- Foot plate of a two-legged mast that carries a lidar on a robot's roof. One under each leg.
- Datum: the plate's centre on the roof; dimensions in mm.
- Leg above: a hollow welded box of 2 mm aluminium, 96 long fore and aft and 27 wide, with its middle 2.5 outboard of the datum.
- Frame below, under 4 mm of plastic roof: two M8 threads, 62 ahead of the datum and 62 behind.
- The lidar's cable comes up inside the left leg, 2 outboard and 23 ahead of the datum. Its plug needs a 16 hole.
- Someone may grab the lidar, 300 above the roof, and pull with 200 N fore or aft. Each foot takes half.
- Indoor, wiped down.
- 120 a year, the same piece left and right if possible.

The foot has to weld to a thin aluminium leg, so it is aluminium too: 5052-H32, laser-cut, 5 mm thick, and powder-coated with the mast.

It is 46 × 150 mm with 6 mm corners. The length carries the two 9 mm screw holes beyond the leg's ends, where an M8 socket head clears the leg by 7.5 mm. The width gives a ledge for the weld on both sides of the leg.

A 200 N pull at 300 mm leaves 30 N m a foot. Over the 124 mm between the screws that is about 240 N on one screw, 14 mm from the leg's end. The plate bends there at roughly 18 MPa, so 5 mm is ample.

The 16 mm cable hole opens inside the leg. Turned over, the same plate fits the right leg, where the hole stays unused.

CAD program (CadQuery, mm):

```python
"""Mast foot, as it lies under the left leg: x outboard, y to the rear, z up from the roof. The brief's datum, the plate's centre, is at y = -5."""

import cadquery as cq

MAST_Y = -5
PLATE = 5
CLEAR = {3: 3.4, 4: 4.5, 5: 5.5, 6: 6.6, 8: 9, 10: 11}
MAST_SCREWS = (260, (-67, 57))
MAST_CABLE = (262, -28)
LEAD_HOLE = 16


def rounds(plate, spots, d):
    """Round holes through the plate."""
    return plate.cut(
        cq.Workplane("XY").pushPoints(spots).circle(d / 2).extrude(PLATE)
    )


plate = (
    cq.Workplane("XY")
    .center(0, MAST_Y)
    .rect(46, 150)
    .extrude(PLATE)
    .edges("|Z")
    .fillet(6)
)
plate = rounds(plate, [(0, y) for y in MAST_SCREWS[1]], CLEAR[8])
plate = rounds(plate, [(MAST_CABLE[0] - MAST_SCREWS[0], MAST_CABLE[1])], LEAD_HOLE)

result = plate
```
